- The wearer's shoe stands on this piece, which stands on a force sensor in an exoskeleton's foot.
- Origin: on the shoe's centreline, level with the ankle; x across, y back, in mm.
- Sensor below: centre at y −30, top face 62 mm across, 20 mm pilot standing 2 mm proud, four M6 threads on a 50 mm circle at 45°.
- Shoe above, flat-soled: M5 threads at x ±7, y −100 and x ±14, y 38.
- Toe clamp above: M4 threads at x ±24, y −172.
- Overload stop: a 7 mm hexagon post comes up from below at x 0, y −172, and must meet solid metal.
- Room: x ±52, y −204 to 75.
- Load: 800 N on the ball of the foot, y −100, at push-off.
- Indoor use; 20 a year, left and right alike.

Push-off decides the thickness. The sensor's top ends at y −61, so 800 N at the ball of the foot has a 39 mm lever: 31 N m. The plate is about 85 mm wide there; at 6.35 mm thick its section modulus is 85 × 6.35² / 6 = 571 mm³, which gives 55 MPa. 6061 yields at about 275, and the plate must stay stiff for the sensor to read well.

The same thickness sinks the M6 sensor screws' heads 3.4 mm, so the sole lies flat, and leaves nearly 3 mm under them.

A window between y −158 and −118 saves weight where the bending has dropped. It stops short of y −172, so the overload post meets solid plate. A 22 × 7 mm slot lies ahead of that.

The outline follows the sole, up to 96 mm wide. It is symmetrical, so one piece serves both feet. It is laser-cut, then drilled and countersunk in a jig.

The part in OpenSCAD (millimetres):

```openscad
// Shoe plate.

$fn = 96;

MID_PLATE = 6.35;
CLEAR = [[3, 3.4], [4, 4.5], [5, 5.5], [6, 6.6], [8, 9], [10, 11]];
SENSOR_PCD = 50;
SENSOR_PILOT = 20;
SENSOR_Y = -30;
TOE_Y = -172;
TOE_SCREWS_X = [-24, 24];
// SPD cleat plate and heel T-nuts
BALL_SCREWS = [[-7, -100], [7, -100]];
HEEL_SCREWS = [[-14, 38], [14, 38]];
eps = 0.01;

function polar(radius, angle, centre = [0, 0]) =
    centre + radius * [cos(angle), sin(angle)];

function bolt_circle(diameter, count, first = 0, centre = [0, 0]) =
    [for (k = [0 : count - 1]) polar(diameter / 2, first + 360 * k / count, centre)];

function both_sides(points) =
    concat(points, [for (i = [len(points) - 1 : -1 : 0]) [-points[i][0], points[i][1]]]);

FOOT_SENSOR_SCREWS = bolt_circle(SENSOR_PCD, 4, 45, [0, SENSOR_Y]);

module hole(points, d, lead = 0) {
    for (p = points)
        translate([p[0], p[1], 0]) {
            translate([0, 0, -eps])
                cylinder(h = MID_PLATE + 2 * eps, d = d);
            if (lead > 0)
                translate([0, 0, MID_PLATE - lead])
                    cylinder(h = lead + eps, r1 = d / 2, r2 = d / 2 + lead + eps);
        }
}

// For the head of ISO 10642.
module countersunk(points, m) {
    clear = lookup(m, CLEAR);
    hole(points, clear, lead = (2.24 * m - clear) / 2);
}

// Extrudes a polygon with rounded corners, inner and outer.
module prism(points, height, radius) {
    linear_extrude(height)
        offset(r = radius) offset(delta = -radius)
            offset(r = -radius) offset(delta = radius)
                polygon(points);
}

module pocket(size, centre, radius) {
    translate([centre[0], centre[1], -eps])
        linear_extrude(MID_PLATE + 2 * eps)
            offset(r = radius)
                square([size[0] - 2 * radius, size[1] - 2 * radius], center = true);
}

module slots(points, long, wide) {
    for (p = points)
        translate([p[0], p[1], -eps])
            linear_extrude(MID_PLATE + 2 * eps)
                hull()
                    for (side = [-1, 1])
                        translate([side * (long - wide) / 2, 0])
                            circle(d = wide);
}

difference() {
    prism(both_sides([[34, 70], [37, -20], [48, -100], [40, -178], [20, -197]]), MID_PLATE, 12);
    pocket([36, 40], [0, -138], 10);
    hole([[0, SENSOR_Y]], SENSOR_PILOT + 0.5);
    countersunk(FOOT_SENSOR_SCREWS, 6);
    hole(concat(BALL_SCREWS, HEEL_SCREWS), lookup(5, CLEAR));
    hole([for (x = TOE_SCREWS_X) [x, TOE_Y]], lookup(4, CLEAR));
    slots([[0, -186]], 22, 7);
}
```
